At the nose of a small tracked robot the rubber track turns back round a free wheel. Design that wheel. Positions are from the track's centre plane, outward positive.

- Axle: plain steel, 3 mm diameter, running right through.
- Inboard, the frame's flat side is at -13.2. Outboard, a retaining cap 8 mm in diameter has its face at +2.0.
- Track: its inner face must run at 5.6 mm radius. Two rows of lugs, 1.3 mm high, stand on that face, 6.1 mm apart, and have to guide the track on the wheel.
- Load: two strands of 6 N each, or about 30 N each if the track jams in reverse. Speed about 150 rpm.
- Dry, dusty floors; greased at assembly only.
- 4,000 a year.

The lugs set the section. A band 5.6 mm wide runs between them with 0.25 mm to spare on each side. Inboard the radius drops to 4 mm, a step of 1.6 mm that clears the 1.3 mm lugs.

The hub reaches inward to -12.9, so the frame's side stops the wheel after 0.3 mm. On the outside the hub face lies at +1.8, at the bottom of a 1 mm recess that the cap enters, with a 0.2 mm gap.

I mould it in ABS, parted at the band's middle with 1° of draft each way. The 3.2 mm bore has a straight land of 6.7 mm that includes the track's plane, so the pull does not tip the wheel; further in it has 0.5° of draft. In a jam the land sees 60 / (3 x 6.7) = 3 MPa.

The band is solid, 4 mm from bore to rim, and may sink a little in moulding.

CAD program (CadQuery, mm):

```python
"""Idler."""

import math
import cadquery as cq

DRAFT, BORE_DRAFT = 1, 0.5  # degrees, on moulded walls and in the wheels' bores
SLOPE, BORE_SLOPE = math.tan(math.radians(DRAFT)), math.tan(math.radians(BORE_DRAFT))
LEAD_IN = 0.3  # chamfer of shaft ends and bores
BAND_W = 5.6  # the raised band of each wheel, between the track's lugs
HUB_END, HUB_FACE = -12.9, 1.8  # inner and outer end of each wheel's hub, from the centre plane
HUB_R, EDGE_R = 3, 0.3
WHEEL_BORE, WHEEL_LAND = 3.2, 7  # runs on the axle; beyond the land it has draft
IDLER_R, IDLER_HUB_R = 5.6, 4
HUB_CAP_R = 4


def wheel_bore():
    """A running bore right through the hub, with a lead-in at each end."""
    bore, land = WHEEL_BORE / 2, HUB_FACE - WHEEL_LAND
    mouth = bore + (land - HUB_END) * BORE_SLOPE
    return [(bore + LEAD_IN, HUB_FACE), (bore, HUB_FACE - LEAD_IN), (bore, land), (mouth, HUB_END + LEAD_IN), (mouth + LEAD_IN, HUB_END)]


band, recess = BAND_W / 2, HUB_CAP_R + LEAD_IN
idler = (
    cq.Workplane("XZ")
    .polyline([(IDLER_R, 0), (IDLER_R - band * SLOPE, band), (recess + 0.1, band), (recess, HUB_FACE), *wheel_bore(),
               (IDLER_HUB_R + (HUB_END + band) * SLOPE, HUB_END), (IDLER_HUB_R, -band), (IDLER_R - band * SLOPE, -band)])
    .close()
    .revolve(360, (0, 0, 0), (0, 1, 0))
    .edges("%CIRCLE")
    .filter(lambda edge: HUB_R < edge.radius() < IDLER_R - 0.01)
    .fillet(EDGE_R)
)

result = idler
```
